- Removable middle piece of the cover that keeps soil out of the gears over a field robot's rear axle.
- Datum: the robot's middle; y to the rear, z from the ground.
- Below: a fixed rim, 116 wide outside, with its edge at z 186. A boss rises inside it on each side, with an M4 insert at y 208, z 192.
- In front, another hood ends at y 198; behind, a fixed nose begins at y 262. There both are 116 wide and 258 high outside, with a 20 mm bevel along the upper right edge.
- Inside: a gear up to z 241.
- Overhead: beams at z 269; in front of them, the underside of a box at z 335, with screw heads down to 332.5.
- Removal, once the front hood is off: 82 mm forward under the beams, then up and out to the left. On that way it passes over a brake of 87 mm diameter, centred at z 208.
- One a year; soil, damp, warm air from inside.

The way out decides the shape. The hood must slide forward over the brake, whose top is just above z 251, so both its ends stay open and it is a plain bridge: a roof, one bevel and two sides. With 2.4 mm walls the roof's inside lies at 255.6, 4 mm above the brake. The top at 258 passes 11 mm under the beams. To go out to the left, the hood must then rise over the brake: it is 72 mm high, so its top comes to z 323, 9 mm under the box's screw heads.

It runs from y 198.3 to 261.7. The 0.3 mm at each end lets it slide without catching on its neighbours, and is small enough to keep out coarse grit. Fine sand and splashed water can still get in, so after work in wet or sandy soil the hood comes off and the gears are cleaned and greased.

One M4 screw in each side goes into the rim's inserts. Both are reached from outside, and nothing else holds the hood.

For one piece a year, a forming mould is out of the question, so it is printed in PETG. It stands on its roof on the printer's bed: the bevel then leans out at 45 degrees and the sides rise straight, so no support is needed.

The part in CadQuery (millimetres):

```python
"""Rear axle hood."""

import cadquery as cq

CLEAR = {2.5: 2.9, 3: 3.4, 4: 4.5, 5: 5.5, 6: 6.6}
WHEELBASE = 460
COVER_WALL, COVER_NOSE, COVER_HALF, COVER_STEP = 2.4, WHEELBASE / 2 + 49, 58, 176
COVER_TOP = 258
COVER_SEAM, HOOD_JOINTS, HOOD_GAP = 186, (COVER_STEP + 22, COVER_NOSE - 17), 0.3  # above the seam each cover has two hoods, which come out to the left with the boxes in place
HOOD_SCREW_Y = 208
HOOD_SCREW_Z = COVER_SEAM + 6

first, second = HOOD_JOINTS
y0, y1 = first + HOOD_GAP, second - HOOD_GAP


def hood(wall):
    """The hood's outline in (x, z), set in by the wall, from the seam up and along the joint-to-joint length."""
    facet, h, high = 20 - 0.6 * wall, COVER_HALF - wall, COVER_TOP - wall
    return (
        cq.Workplane("XZ", origin=(0, y0, 0))
        .polyline([(-h, COVER_SEAM), (h, COVER_SEAM), (h, high), (facet - h, high), (-h, high - facet)])
        .close()
        .extrude(y0 - y1)
    )


# one screw through each side wall
screw_holes = (
    cq.Workplane("YZ")
    .center(HOOD_SCREW_Y, HOOD_SCREW_Z)
    .circle(CLEAR[4] / 2)
    .extrude(COVER_HALF + 1, both=True)
)

result = hood(0).cut(hood(COVER_WALL)).cut(screw_holes)
```
